A truck's charging contacts sit in a sheet-metal box that stands out from its side. This part is the hollow arm between the truck and the box, with the charging leads inside.

- Inner end: a 5 mm flange plate on the truck's side.
- Outer end: the back of the box, 3 mm sheet, 126 mm from the flange's face.
- Both have an 84 mm round hole on the arm's axis.
- The box is 130 mm high, centred on that axis, and one of its ends is 57 mm from it. Its edges are bent, so the outer 6 mm are not flat.
- Leads: two of 9 mm and two of 3 mm.
- The charger presses with 200 N, 60 mm beside the axis. Someone may also stand on the box: 800 N, 213 mm out from the flange.
- Indoors, 200 a year.

Square tube, 100 x 100 x 3 mm in S235, sawn to 126 mm and welded at both ends. A square cut is the only work on it.

The box limits the width. Toward its near end there are 57 - 6 = 51 mm of flat sheet from the axis, and the tube takes 50, so it stands wholly on flat sheet. Inside, 94 mm is clear, so the tube's walls stand outside the 84 mm holes and the leads pass with plenty of room.

Strength does not decide the wall. A person on the box gives 800 N x 213 mm = 170 Nm, which is about 5 MPa in this section. The 3 mm wall matches the box's sheet, so both sides of that weld take the same heat. A closed tube also resists the twist when someone stands on the box beside the axis.

The model, in OpenSCAD:

```openscad
// Charger neck.

$fn = 96;

SHEET = 3;
WALL = 5;
FRAME_HALF = 426;
PANEL_OUT = FRAME_HALF + SHEET;
CHARGER_Y = [-560, -632];
NECK = 100;
eps = 0.01;

module rectangle_rounded(width, height, corner) {
    offset(r = corner)
        square([width - 2 * corner, height - 2 * corner], center = true);
}

module tube(width, height, wall, corner, length) {
    difference() {
        linear_extrude(length)
            rectangle_rounded(width, height, corner);
        translate([0, 0, -eps])
            linear_extrude(length + 2 * eps)
                rectangle_rounded(width - 2 * wall, height - 2 * wall, corner - wall);
    }
}

tube(NECK, NECK, SHEET, 2 * SHEET, -CHARGER_Y[0] - PANEL_OUT - WALL);
```
